Low on each side of a delivery robot, the edge of its plastic body must be held off the battery tray so that it neither flaps nor gives when someone leans on it. The tray's 2 mm sheet has a 5.5 mm hole, the body's 3.5 mm skin has a slot of 9 x 6 mm on the same axis, and the two facing surfaces are 48.5 mm apart. A person leaning puts 300 N along that axis, the body creeps up to 2 mm lengthwise in the sun, the place is wet with road spray, and 200 are needed a year.

A plain distance piece with a thread in each end is enough: 16 mm aluminium 6061 bar, sawn to 48.5 mm and tapped M5, 11 mm deep, at both ends. Aluminium stands the spray without a coating.

The diameter comes from the plastic skin. Around the 9 x 6 mm slot a 16 mm face still leaves about 155 mm² of contact, so 300 N presses with 2 MPa, which the skin takes without a dent. The face also covers the whole slot as the body creeps.

The M5 screw has 2 mm on each side within the slot's 9 mm, so growth loads the post sideways only by friction, under the screw's head and on the post's own face. That screw is therefore only nipped up, and needs a nylon patch to stay so. Eleven millimetres of thread is over twice the screw's diameter, and a screw through either sheet finds full depth. Both ends are alike, so it fits either way round.

CAD program (CadQuery, mm):

```python
"""Sill post."""

import math
import cadquery as cq

WALL = 3.5  # the body's skin, formed from 4 mm sheet
HALF_W = 248


def tan(degrees):
    return math.tan(math.radians(degrees))


PITCH = {3: 0.5, 4: 0.7, 5: 0.8, 6: 1.0, 8: 1.25, 12: 1.75, 14: 2.0, 16: 1.5}
TAP_DRILL = {3: 2.5, 4: 3.3, 5: 4.2, 6: 5.0, 8: 6.8, 14: 12.0, 16: 14.5}


def tapped(d, depth):
    """A blind tapped hole, up from the origin; it ends in the drill's point."""
    r, end = TAP_DRILL[d] / 2, depth + 2.5 * PITCH[d]
    outline = [(0, 0), (d / 2, 0), (d / 2, depth), (r, depth), (r, end), (0, end + r / tan(59))]
    return cq.Workplane("XZ").polyline(outline).close().revolve(360, (0, 0), (0, 1))


TUBE = 25
RAIL_X = 210
RIVET_HEAD = 1.5
SHEET_T = 2
PAN_X = RAIL_X - TUBE / 2 - RIVET_HEAD - SHEET_T
SILL_POST_D, SILL_POST_L = 16, HALF_W - WALL - PAN_X - SHEET_T

hole = tapped(5, 11)
spacer = (
    cq.Workplane("XY")
    .circle(SILL_POST_D / 2)
    .extrude(SILL_POST_L)
    .cut(hole)
    .cut(hole.mirror("XY").translate((0, 0, SILL_POST_L)))
)

result = spacer
```
